An actuator's push rod, polished stainless steel 25 mm across, slides through the front end of an aluminium tube and needs a bearing there.

The tube offers a seat of 41 mm bore, 16 mm long, of which the outer 2 mm are a thread relief of 42.3 mm bore. At its inner end the bearing stops against four ribs that reach in to 35.6 mm across. At its outer end a threaded ring clamps it with a face from 33 to 41 mm across, and a wiper seal follows.

The rod moves 150 mm at 21 mm/s, 30% of the time, lightly greased. The machine puts no side force on it. Part of the actuator's own weight does, up to 20 N at the front pin. At full stroke that pin is 184 mm ahead of the bearing's middle, and the nut supports the rod 57 mm behind it.

Temperatures run from -20 to +55 °C. We build 4,000 actuators a year, with one bearing each.

At full stroke the bearing carries 20 x (184 + 57) / 57 = 85 N. Over 15 mm of bore, less its chamfers, that is 85 / (25 x 15) = 0.23 MPa, which is little for acetal. It slides on polished steel with hardly any grease and doesn't score it.

The bore is 25.15 mm. Acetal shrinks more than steel, by about 0.00009 x 25 x 40 = 0.09 mm from 20 down to -20 °C, so a closer bore could grip the rod in frost.

The outside is 40.95 mm, which slides into the seat by hand. The full 16 mm of length fills the space between ribs and ring, so the guide can't shuttle with the rod.

I turn it from tube, with bore and outside in one chucking, so that the rod runs central to the seal. Moulded, a wall of 7.9 mm would sink and lose the fit. All edges have 0.5 mm chamfers.

The part in FreeCAD (millimetres):

```python
"""Front guide."""

import FreeCAD as App
import Part
from FreeCAD import Vector

PLAY, EDGE = 0.05, 0.5  # play in the seat, on the diameter; broken edges
GUIDE_SEAT = 41
GUIDE_BORE = 25.15
GUIDE_L = 16


def rod(d, z0, z1):
    """A round step between two heights."""
    return Part.makeCylinder(d / 2, z1 - z0, Vector(0, 0, z0))


def make_ring(d, hole, length):
    return rod(d, 0, length).cut(rod(hole, 0, length))


guide = make_ring(GUIDE_SEAT - PLAY, GUIDE_BORE, GUIDE_L)
guide = guide.makeChamfer(EDGE, [e for e in guide.Edges if isinstance(e.Curve, Part.Circle)])

result = guide
Part.show(result)
```
